A tensioning pulley for a drive belt is carried on one side only, by a 10 mm steel post. The part is its fixed axle. Measure everything from the post's face.
- Post: a vertical slot 11 wide. One M10 bolt from behind clamps the axle at any height along it.
- Pulley: two 6204 bearings (bore 20, inner ring face to 28.6 diameter) and a spacer make a stack 82 long, starting at 149. The belt's middle is at 190.
- An M10 bolt and a washer clamp the stack from the free end.
- Load: up to 0.5 kN across the axle at the belt's middle, steady in direction.
- Outdoors behind a guard, with dust and damp.
- 300 a year.

The axle is a cantilever held by a single bolt, so the foot matters most. I make it 32 across. The belt's 0.5 kN × 190 mm = 95 N·m bends it with only 30 MPa, but the joint with the post needs more than a wide face. Inside its chamfer the face is 31 across, and the slot leaves 421 mm² of it, with a section modulus of 1360 mm³ against a load along the slot, the weaker way. There the moment relieves one edge by 95 000 / 1360 = 70 MPa, so the bolt must clamp with 70 MPa × 421 mm² = 29 kN to keep the joint closed. An M10 bolt of grade 8.8 gives only some 25 kN at 49 N·m, and the edge would lift. The bolt from behind must therefore be of grade 10.9, on a hardened washer and tightened to 70 N·m, which gives about 35 kN.

It is turned from bright C45 bar, with the tailstock steadying its length of 230. The 32 diameter runs to 147. A short neck of 28 up to 149 then forms the bearing's shoulder; it meets the inner ring without touching the seal.

The seat is 20 for the bearings and ends 0.5 short of the stack, so the washer presses on the rings and not on the axle. Both ends are tapped M10, 25 deep. Zinc plating guards against rust.

The model, in OpenSCAD:

```openscad
// Travel jockey axle.

$fn = 96;

PITCH = 1.5;  // M10
TUBE = 60;
RAIL_X = 130;
RAIL_SIDE = RAIL_X + TUBE / 2;
POST_T = 10;
TRAVEL_BELT_X = -360;
JOCKEY_HUB = 82;

stand_off = -RAIL_SIDE - POST_T - TRAVEL_BELT_X - JOCKEY_HUB / 2;
end = stand_off + JOCKEY_HUB - 0.5;
eps = 0.01;

// A blind tapped hole, down from z = 0.
module tapped_hole(d, depth) {
    core = d - PITCH;
    bottom = depth + 3 * PITCH;
    rotate_extrude()
        polygon([
            [0, eps],
            [d / 2, eps],
            [d / 2, -depth],
            [core / 2, -depth],
            [core / 2, -bottom],
            [0, -bottom - 0.3 * core]
        ]);
}

module axle_body() {
    foot_chamfer = 0.5;
    end_chamfer = 0.8;
    rotate_extrude()
        polygon([
            [0, 0],
            [32 / 2 - foot_chamfer, 0],
            [32 / 2, foot_chamfer],
            [32 / 2, stand_off - 2],
            [28 / 2, stand_off - 2],
            [28 / 2, stand_off],
            [20 / 2, stand_off],
            [20 / 2, end - end_chamfer],
            [20 / 2 - end_chamfer, end],
            [0, end]
        ]);
}

difference() {
    axle_body();
    rotate([180, 0, 0]) tapped_hole(10, 25);
    translate([0, 0, end]) tapped_hole(10, 25);
}
```
